The open end of a drum in a prosthetic elbow needs a closure that also carries one end of a spring arbor, loaded sideways with about 340 N by its cord. Depths run outward from the drum's inner shoulder, and angles clockwise as seen from outside: the drum's mouth is 43.4 mm and ends at 12.5 mm, where an arm plate with a 43.4 mm recess, 1 mm deep, must be centred on it; the arbor's bearing is 12 × 18 × 4 mm, with a flange of 19.5 × 0.8 mm on its outer side; a pulley of 28.2 mm turns from 4.2 to 8.2 mm, and a crank with the cord's thimble swings within a 37 mm circle from 8.5 to 13.2 mm. A 17 mm idler stands from 4.25 mm outward, 24.5 mm off the axis at 330°, and its cord leaves the pulley at a 13 mm radius and meets the idler at a 7.6 mm one, both at 47.3°; an M2 set screw presses in at 120°, 1.6 mm deep. A year's need is 150.

A bearing seat and two centring diameters must share one axis, so the disc is turned in 6061 aluminium from its open end, outside and bores in one clamping; only the floor's inner face is finished from the other end. The floor is 3.2 mm thick and bored for the 18 mm bearing, whose flange lies on the floor's outer face and takes the arbor's thrust toward the drum.

A rim of 43.34 mm fits the drum's mouth with 0.06 mm of play and stands out by 0.8 mm, so that the same diameter centres the arm plate. A rim that filled the plate's 1 mm recess would meet its floor with no gap: an error of 0.05 mm on each of the three depths could hold the plate 0.15 mm off the drum. The gap of 0.2 mm takes up that error. Inside, the rim is bored to 40 mm, which leaves the pulley free, the crank and its thimble 1.5 mm of room, and the rim 1.67 mm thick.

The idler and its cord cross the rim, so the mill opens a window there. One side runs parallel to the cord, 1.7 mm from its middle, and the rim's ends are rounded by 0.5 mm in case a slack cord touches them. The set screw presses on the rim at the floor's level, where it can't bend in, and keeps the window in place.

CAD program (OpenSCAD, mm):

```openscad
// Spring disc. Closes the drum's open end and carries the arbor's ball bearing; its rim centres the arm plate, and a set screw keeps its window at the idler. Z points into the drum, whose inner shoulder lies at Z = -9.5.

$fn = 192;
eps = 0.01;

LEAD = 0.3;
RIM_LEAD = 0.15;
DRUM_ENDS = [-22, 20];
DRUM_MOUTH = 43.4;
LUG_R = 24.5;
// one side of the window stands so far from the idler's pin, and the other from the cord's middle
WINDOW_HALF = 9.1;
WINDOW_CLEAR = 1.7;
WINDOW_EDGE_R = 0.5;
PILOT_DEPTH = 1;
ARBOR_BEARING = [12, 18, 4];
CUP_BORE = 40;
DISC = [-12.7, -9.5];
FIRST_R = 13;
SECOND_D = 17;
SECOND_R = 7.6;
PULLEY_ANGLE = 330;
CORD_ANGLE = PULLEY_ANGLE - 270 - asin((FIRST_R - SECOND_R) / LUG_R);  // where the cord leaves the pulley and meets the idler
SEAT_FIT = 0.01;

DISC_END = DRUM_ENDS[0] - PILOT_DEPTH + 0.2;  // the rim stays clear of the floor of the arm plate's recess
DISC_R = (DRUM_MOUTH - 0.06) / 2;
CUP_R = CUP_BORE / 2;
SEAT_R = (ARBOR_BEARING[1] - SEAT_FIT) / 2;

// The body of revolution about Z, with a lead-in on each edge that stands out.
module turned() {
    rotate_extrude()
        polygon([
            // outside
            [DISC_R - RIM_LEAD, DISC_END],
            [DISC_R, DISC_END + RIM_LEAD],
            [DISC_R, DISC[1] - RIM_LEAD],
            [DISC_R - RIM_LEAD, DISC[1]],
            // bearing seat
            [SEAT_R + LEAD, DISC[1]],
            [SEAT_R, DISC[1] - LEAD],
            [SEAT_R, DISC[0] + LEAD],
            [SEAT_R + LEAD, DISC[0]],
            // cup
            [CUP_R, DISC[0]],
            [CUP_R, DISC_END + LEAD],
            [CUP_R + LEAD, DISC_END]
        ]);
}

// The opening for the idler; one side runs parallel to the cord.
module pulley_window() {
    difference() {
        rotate(PULLEY_ANGLE)
            translate([LUG_R - SECOND_D / 2 - 1, -WINDOW_HALF])
                square([SECOND_D, 30]);
        rotate(CORD_ANGLE)
            translate([FIRST_R + WINDOW_CLEAR, -40])
                square([30, 80]);
    }
}

// The rim that the window leaves, with rounded ends; eps wider than the wall on both sides.
module rim() {
    offset(r = WINDOW_EDGE_R) offset(delta = -WINDOW_EDGE_R)
        difference() {
            circle(DISC_R + eps);
            circle(CUP_R - eps);
            pulley_window();
        }
}

difference() {
    turned();
    translate([0, 0, DISC[0]])
        mirror([0, 0, 1])
            linear_extrude(DISC[0] - DISC_END + eps)
                difference() {
                    circle(DRUM_MOUTH);
                    rim();
                }
}
```
